- Datum: the foot, standing on a steel plate with a 44 mm hole.
- Job: the fixed, visible post on which a pipette carousel turns.
- Base socket: crush ribs from 20.5 to 26.5 mm up, 36.9 mm across inside, narrowing 0.6° a side. Three notches at 120°, 13.6 mm wide and 3 mm high, round ends centred 30.5 mm out, where 3.5 mm screws pass.
- Lower bush: 33 mm flange resting at 191 mm; bore 25.85 mm there, narrowing 1° a side over 11 mm.
- Upper bush: 10 mm bore, 292 to 299 mm.
- Rotor bore between them: 25.5 mm at 275 mm, 21.2 mm from 278 to 292 mm.
- Brass M4 insert, 5 mm across, 8 mm long, top at 300 mm; a screw head must seat on the brass.
- Loads: 15.5 N down, 0.3 N m tilt, 68 N up at the insert.
- White, wiped with ethanol and bleach; 20,000 a year.

One ABS moulding can give the post, its shoulder and both bearing seats on a common axis, with no joint to work loose. It is drawn lengthwise, so no seam crosses the running faces. It is open at both ends, which lets the mould hold the long core at each end.

The shaft narrows from 37.5 mm at the foot to 33.5 mm at the shoulder, with a wall of 2 to 3 mm. Its taper matches the crush ribs, which are 0.2 mm tight on it. Three 3 mm ears with 4.2 mm holes take the screws.

The shoulder at 191 mm carries the weight. Above it a 25.6 mm land, tapered like the bush, runs with 0.25 mm of play; so does the 9.75 mm pivot at the top. Between them the journal narrows to 20 mm and touches nothing. Its head enters the rotor's neck before the pivot reaches the upper bush, which guides the rotor on. The post ends at 299.5 mm, leaving the insert 0.5 mm proud.

The insert is pressed in hot, so its hole is 4.6 mm, 0.4 mm under the insert. In a 5 mm hole, the insert's own size, its knurls would have no plastic to melt into, and the 68 N could pull it out. The pivot keeps a wall of 2.6 mm around the hole.

CAD program (CadQuery, mm):

```python
"""Column. Ears, shaft, shoulder, lower land, relieved journal and top pivot. The journal's head centres the rotor's neck
before the pivot reaches the top bush."""

from math import radians, tan
import cadquery as cq

WALL = 2.5
SEAT_DRAFT = 1
EASE = 0.5  # broken edges
LEAD_IN = 1
RUN_PLAY = 0.25  # on the diameter
END_PLAY = 1
FOOT_H = 6
BALLAST_T = 3
SCREWS, SCREW_AT, SCREW_HOLE = 3, 30.5, 4.2
COLUMN_D, COLUMN_TAPER, SHOULDER_Z = 37.5, 0.6, 200  # across at the foot, narrowing to the shoulder
COLUMN_BORE, COLUMN_BORE_TAPER = 33.5, 0.9  # at the foot
EAR_W, EAR_T = 13, 3
LAND_D, LAND_H, JOURNAL_TOP_D, PIVOT_H = 25.6, 13, 20, 9
INSERT_D = 5
INSERT_HOLE = INSERT_D - 0.4  # plastic for the hot insert's knurls to melt into
INSERT_PROUD = 0.5
FIN_H = 87
NECK_H = 19
BUSH_BORE = 10
BUSH_T = 1
THRUST_T = 1
COLUMN_Z = FOOT_H + BALLAST_T
ROTOR_Z = SHOULDER_Z + THRUST_T
ROTOR_H = FIN_H + NECK_H
RETAINER_Z = ROTOR_Z + ROTOR_H + BUSH_T + END_PLAY
COLUMN_H = RETAINER_Z - INSERT_PROUD - COLUMN_Z


def lean(height, angle):
    """How far a drafted face moves over a height."""
    return height * tan(radians(angle))


def corner(x, y):
    return cq.selectors.NearestToPointSelector((x, y, 0))


shoulder, head = SHOULDER_Z - COLUMN_Z, COLUMN_H - PIVOT_H
land, journal, pivot = LAND_D / 2, JOURNAL_TOP_D / 2, (BUSH_BORE - RUN_PLAY) / 2
land_top = land - lean(LAND_H, SEAT_DRAFT)

# one ear, cleared inside the column's wall and drilled for its base screw
ear = (
    cq.Workplane("XY")
    .center(SCREW_AT / 2, 0)
    .slot2D(SCREW_AT + EAR_W, EAR_W)
    .extrude(EAR_T, taper=SEAT_DRAFT)
    .cut(cq.Workplane("XY").circle(COLUMN_BORE / 2 + EASE).extrude(EAR_T))
    .cut(cq.Workplane("XY").center(SCREW_AT, 0).circle(SCREW_HOLE / 2).extrude(EAR_T))
)

points = [
    (COLUMN_BORE / 2, 0),
    (COLUMN_D / 2, 0),
    (COLUMN_D / 2 - lean(shoulder, COLUMN_TAPER), shoulder),
    (land, shoulder),
    (land_top, shoulder + LAND_H),
    (journal, head),
    (pivot, head),
    (pivot, COLUMN_H),
    (INSERT_HOLE / 2, COLUMN_H),
    (INSERT_HOLE / 2, head - WALL),
    (journal - WALL, head - WALL),
    (land_top - WALL, shoulder + LAND_H),
    (land - WALL, shoulder - WALL),
    (COLUMN_BORE / 2 - lean(shoulder, COLUMN_BORE_TAPER), shoulder - WALL - LEAD_IN),
]
section = (
    cq.Sketch()
    .polygon(points + points[:1])
    .vertices(corner(journal, head) + corner(INSERT_HOLE / 2, head - WALL))
    .fillet(LEAD_IN)
    .reset()
    .vertices(corner(pivot, head) + corner(land, shoulder) + corner(journal - WALL, head - WALL))
    .fillet(EASE)
    .reset()
    .vertices(corner(pivot, COLUMN_H))
    .chamfer(LEAD_IN)
    .reset()
)

column = cq.Workplane("XZ").placeSketch(section).revolve(360, (0, 0, 0), (0, 1, 0))
for i in range(SCREWS):
    column = column.union(ear.rotate((0, 0, 0), (0, 0, 1), i * 360 / SCREWS))

column = (
    column.edges("%CIRCLE")
    .filter(lambda e: abs(e.Center().z - EAR_T) < 0.01 and e.radius() > EAR_W)
    .fillet(EASE)  # the ears' roots
)

result = column
```
